Motor drivers and a fused 25.6 V supply sit in a die-cast box that must stay dust- and watertight, yet open for a technician; 3,000 lids are needed a year. Seen from the middle of its rim, the box is 180 x 302 mm with 10 mm corners and 3 mm walls that lean in by 1 degree. M4 threads lie in ears at (±72, ±156). A sponge strip, 3 mm thick and 4 mm wide, is to seal the joint and works when squeezed to 2 mm. Connector nuts inside come within 10 mm of the rim, and a hood leaves 181.8 mm of width around the box.

Pressing the strip under a flat lid would take many screws to keep the squeeze even. A skirt that carries the strip into the box squeezes it sideways instead, whatever the screws do, so four are enough, and they lie outside the seal.

The skirt stands 2 mm off the box's wall, is 2 mm thick and 8 mm deep, and so clears the connector nuts by 2 mm.

PC-ABS of grade V0 puts itself out if a board burns. It is moulded with a 2.5 mm plate that ends flush with the box, inside the hood's room. Two ribs along and four across, 1.5 mm thick and 5 mm deep, stiffen the plate. Small ears carry the 4.5 mm screw holes.

The part in CadQuery (millimetres):

```python
"""Control lid. Its skirt carries the seal into the box, and its screws lie outside the seal; z = 0 is the box's rim."""

import cadquery as cq

CLEAR = {3: 3.4, 4: 4.5, 5: 5.5, 6: 6.6}
BOSS_D = 10
CONTROL_W = 180
CONTROL_L = 302
CONTROL_WALL = 3
CONTROL_R = 10
CONTROL_DRAFT = 1
LID_SCREWS = [(x, y) for x in (72, -72) for y in (156, -156)]
LID_T, SKIRT_H, SKIRT_WALL, LID_RIB, LID_RIB_X, LID_RIB_Y = 2.5, 8, 2, (1.5, 5), (-28, 28), (-90, -30, 30, 90)
SPONGE_GAP = 2


def control_outline(inset):
    return (
        cq.Sketch()
        .rect(CONTROL_W - 2 * inset, CONTROL_L - 2 * inset)
        .vertices()
        .fillet(CONTROL_R - inset)
    )


def lid_ears():
    inner, outer = CONTROL_L / 2 - 2, LID_SCREWS[0][1]
    middle = (inner + outer) / 2
    return (
        cq.Workplane("XY")
        .pushPoints([(x, middle if y > 0 else -middle) for x, y in LID_SCREWS])
        .slot2D(outer - inner + BOSS_D, BOSS_D, 90)
        .extrude(LID_T, taper=2)
    )


def ribs(points, length, angle):
    """Round-ended ribs under the lid, narrowing downwards."""
    return (
        cq.Workplane("XY")
        .pushPoints(points)
        .slot2D(length + LID_RIB[0], LID_RIB[0], angle)
        .extrude(-LID_RIB[1], taper=1.5)
    )


skirt = CONTROL_WALL + SPONGE_GAP
x, y = CONTROL_W / 2 - skirt - SKIRT_WALL / 2, CONTROL_L / 2 - skirt - SKIRT_WALL / 2

plate = cq.Workplane("XY").placeSketch(control_outline(0)).extrude(LID_T, taper=2)

skirt_hollow = (
    cq.Workplane("XY")
    .workplane(offset=-SKIRT_H)
    .placeSketch(control_outline(skirt + SKIRT_WALL - 0.2))
    .extrude(SKIRT_H, taper=2)
)
skirt_ring = (
    cq.Workplane("XY")
    .placeSketch(control_outline(skirt))
    .extrude(-SKIRT_H, taper=CONTROL_DRAFT)
    .cut(skirt_hollow)
)

screw_holes = cq.Workplane("XY").pushPoints(LID_SCREWS).circle(CLEAR[4] / 2).extrude(LID_T)

result = (
    plate
    .union(lid_ears())
    .union(skirt_ring)
    .union(ribs([(at, 0) for at in LID_RIB_X], 2 * y, 90))
    .union(ribs([(0, at) for at in LID_RIB_Y], 2 * x, 0))
    .cut(screw_holes)
)
```
